A servo motor's encoder cable, 5 mm thick with sixteen 0.8 mm cores, comes up through an 18 mm hole in a flat roof and must turn to a rear-facing 17-pin receptacle. The elbow is held by M2.5 threads on a 20 mm square round that hole and sealed there by a 19 x 1.5 mm O-ring, and it holds the upper 7 mm of a soft sleeve, 17 mm outside, that lines the hole; the receptacle has an M20 x 1 thread 3.5 mm long, presses a second O-ring on a floor 5.5 mm deep, and is tightened with 8 N m, and its plug is up to 28 mm across. To one side, the nut of a power plug passes 22 mm from the hole's axis; coolant splashes all round, and 5,000 are wanted a year.

Two passages meet inside: an upright one of 16 mm, which grips the sleeve and in which the cable bends, and a level one that widens to a 15 mm funnel behind the pins and gathers the cores. Zinc suits such slender cores, and it is die-cast with a slide for each passage, parted in the middle plane.

The column is 23 mm wide on a 25.5 mm flange, so it keeps 9 mm from the power plug's nut. The receptacle's axis is 18.3 mm up, which leaves 4 mm under a 28 mm plug.

On so small a foot the four screws lie within the column's corners. Flutes of 8 mm radius down these corners, with milled seats at the bottom, let a screwdriver reach the front two from above. The nose's neck bars the rear two flutes, so there the 6 mm cutter for the seats goes down through the neck's sides, and the screwdriver follows through these notches. They leave 1 mm of wall to the socket's floor and 1.3 mm to the level passage. The socket is bored and threaded on the lathe, so that its floor is square to the thread and the O-ring is pressed evenly.

CAD program (FreeCAD, mm):

```python
"""Signal elbow."""

import math

import FreeCAD as App
import Part
from FreeCAD import Vector

TAP_DRILL = {2.5: 2.05, 4: 3.3, 5: 4.2, 6: 5, 8: 6.8, 12: 10.2, 20: 19, 36: 34.5}
CLEARANCE = {2.5: 2.9, 4: 4.5, 5: 5.5, 6: 6.6}
GROOVE_DEPTH = 1.15
ELBOW_W, ELBOW_H, ELBOW_FLANGE, ELBOW_FLANGE_T = 23, 30, 25.5, 3
ELBOW_AXIS, ELBOW_NOSE, ELBOW_RING_D, ELBOW_NECK_D = 18.3, 19.5, 25, 22
ELBOW_SCREW = 10
ELBOW_M = 2.5
ELBOW_SEAT = 2.7
ELBOW_NOTCH_D = 6
ELBOW_BORE, ELBOW_SOCKET_L, ELBOW_LEAD_IN = 16, 5.5, 0.4
FUNNEL_D, FUNNEL_L, ELBOW_HOLE = 15, 3, 11.4  # open behind all pins, it gathers their cores between the screws' notches
SIGNAL_M = 20
SIGNAL_THREAD = 4

X, Y, Z = Vector(1, 0, 0), Vector(0, 1, 0), Vector(0, 0, 1)


def pinwheel(x, y):
    return [(x, y), (-y, x), (-x, -y), (y, -x)]


ELBOW_SCREWS = pinwheel(ELBOW_SCREW, ELBOW_SCREW)


def half_section(profile, axis=Z):
    """A closed profile to revolve. A third number at a corner rounds it."""
    points = [X * r + axis * z for r, z, *_ in profile]
    corners = []
    for i, (_, _, *radius) in enumerate(profile):
        point = points[i]
        if radius:
            back = (points[i - 1] - point).normalize()
            ahead = (points[(i + 1) % len(points)] - point).normalize()
            angle = back.getAngle(ahead) / 2
            reach = radius[0] / math.tan(angle)
            middle = (back + ahead).normalize() * (radius[0] / math.sin(angle) - radius[0])
            corners.append((point + back * reach, point + middle, point + ahead * reach))
        else:
            corners.append((point,))
    edges = []
    for i, corner in enumerate(corners):
        edges.append(Part.LineSegment(corners[i - 1][-1], corner[0]).toShape())
        if len(corner) == 3:
            edges.append(Part.Arc(*corner).toShape())
    return Part.Face(Part.Wire(edges))


def drafted_block(bottom, top, half, taper):
    """A square block between two heights, drafted both ways from the middle plane."""
    def section(x, inset):
        low, high, side = bottom + inset, top - inset, half - inset
        return Part.makePolygon([Vector(x, low, -side), Vector(x, high, -side), Vector(x, high, side),
                                 Vector(x, low, side), Vector(x, low, -side)])

    inset = half * math.tan(math.radians(taper))
    right, left = [Part.makeLoft([section(0, 0), section(x, inset)], True, True) for x in (half, -half)]
    return right.fuse(left).removeSplitter()


ELBOW_RING_OD = 22


def elbow_passages():
    """The two cores that meet inside the elbow, the upright one with the O-ring's seat."""
    bore, seat, socket, step = ELBOW_BORE / 2, ELBOW_RING_OD / 2, TAP_DRILL[SIGNAL_M] / 2 - 0.3, ELBOW_SOCKET_L - 0.3 - ELBOW_NOSE
    column = half_section([(0, 0), (seat + 0.1, 0), (seat, GROOVE_DEPTH), (bore + 0.4, GROOVE_DEPTH), (bore - 0.2, ELBOW_H - 2.7, 2), (0, ELBOW_H - 2.7)], Y)
    nose = half_section([(0, -ELBOW_NOSE), (socket, -ELBOW_NOSE), (socket - 0.25, step), (FUNNEL_D / 2, step), (ELBOW_HOLE / 2, step + FUNNEL_L, 3),
                         (ELBOW_HOLE / 2 - 0.3, -3), (0, -3)])
    return [column.revolve(Vector(), Y, 360), nose.revolve(Vector(), Z, 360).translated(Y * ELBOW_AXIS)]


def elbow_casting():
    """A fluted column on a square flange, with a nose to the rear. The die parts in the middle plane."""
    half, flange, flute = ELBOW_W / 2, ELBOW_FLANGE / 2, 8
    ring = ELBOW_NOSE - 5.5
    casting = drafted_block(-1, ELBOW_H, half, 1.5)
    casting = casting.cut([Part.makeCylinder(flute, ELBOW_H + 2, Vector(x, -1, z), Y) for x, z in pinwheel(half + 2.1, half + 2.1)])

    foot = drafted_block(-1, ELBOW_FLANGE_T + 0.2, flange, 1)
    corners = [e for e in foot.Edges if abs(e.CenterOfMass.x) > flange - 0.1 and abs(e.CenterOfMass.z) > half]
    foot = foot.makeFillet(2.5, corners)
    casting = casting.fuse(foot).removeSplitter()
    casting = casting.cut(Part.makeBox(60, 10, 60, Vector(-30, -10, -30)))

    nose = half_section([(0, -2), (ELBOW_NECK_D / 2, -2), (ELBOW_NECK_D / 2, -ring + 1), (ELBOW_RING_D / 2, -ring - 0.3), (ELBOW_RING_D / 2, 0.8 - ELBOW_NOSE),
                         (ELBOW_RING_D / 2 - 0.8, -ELBOW_NOSE), (0, -ELBOW_NOSE)])
    nose = nose.revolve(Vector(), Z, 360).translated(Y * ELBOW_AXIS)
    casting = casting.fuse(nose).removeSplitter()
    return casting.cut(elbow_passages()).removeSplitter()


elbow = elbow_casting()

screw_holes = []
for x, z in ELBOW_SCREWS:
    hole = Part.makeCylinder(CLEARANCE[ELBOW_M] / 2, ELBOW_H + 1, Vector(x, -1, z), Y)
    notch = Part.makeCylinder(ELBOW_NOTCH_D / 2, ELBOW_H, Vector(x, ELBOW_SEAT, z), Y)
    screw_holes.append(hole.fuse(notch))
elbow = elbow.cut(screw_holes).removeSplitter()

mouth = Vector(0, ELBOW_AXIS, -ELBOW_NOSE)
thread = Part.makeCylinder(SIGNAL_M / 2, SIGNAL_THREAD, mouth, Z)
lead_in = Part.makeCone(SIGNAL_M / 2 + ELBOW_LEAD_IN, SIGNAL_M / 2, ELBOW_LEAD_IN, mouth, Z)
elbow = elbow.cut(thread.fuse(lead_in))
elbow = elbow.cut(Part.makeCylinder(TAP_DRILL[SIGNAL_M] / 2, ELBOW_SOCKET_L, mouth, Z))

result = elbow.removeSplitter()
Part.show(result)
```
